This beam carries the front of the equipment deck on a small tracked machine. One is needed on each side, 40 a year in all.

Measured from the machine's middle plane and the ground:

- The inner end meets a 10 mm steel case wall at 80 mm.
- The outer end meets an upright post at 402.9 mm.
- A 35 mm square deck rail butts against its rear face, centred 192 mm out. Their tops must be flush at 510 mm height.
- The track's lugs pass below at 408 mm, and a motor flange lies above at about 527 mm.
- Allowing for shocks, the rail presses down with 450 N and the post with 150 N. Assume that only the case wall holds the beam.
- It works in mud, rain and wet leaves.

Treated as a cantilever from the case wall, the beam carries 450 N at 112 mm and 150 N at 323 mm, about 99 Nm at its root. A 35 mm square tube with a 2 mm wall has a section modulus of roughly 2700 mm³, so the stress is about 37 MPa. S235 is ample, and a thicker wall would only add weight.

The 35 mm size matches the rail that butts against it. Their faces line up, and the weld runs round the rail's full outline. It also stays well inside the gap between track and motor.

The length is 322.9 mm, from case wall to post, with both ends sawn square. There are no holes, so water has no way into the tube once its ends are welded shut. Sawing is the only forming step.

CAD program (CadQuery, mm):

```python
"""Deck cross.

The tube is centred on the z axis, which runs outward on the machine: z = 0 is the end at the case wall, 80 mm from the middle plane.
"""

import cadquery as cq

RIVET_NUT_HT = 0.6  # head thickness
STAND_OFF = RIVET_NUT_HT  # what is screwed to a tube lies on the heads of its rivet nuts
TUBE = 35
WALL = 2
HALF = TUBE / 2
SKIN = 1.5  # hood, shields and wings
CASE_X = 80
SHIELD_X = 440
POST_X = SHIELD_X - SKIN - STAND_OFF - HALF
POST_IN = POST_X - HALF

length = POST_IN - CASE_X
w = TUBE
h = TUBE
wall = WALL

bore = (
    cq.Workplane("XY")
    .rect(w - 2 * wall, h - 2 * wall)
    .extrude(length)
    .edges("|Z")
    .fillet(0.5 * wall)
)
part = (
    cq.Workplane("XY")
    .rect(w, h)
    .extrude(length)
    .edges("|Z")
    .fillet(1.5 * wall)
    .cut(bore)
)

result = part
```
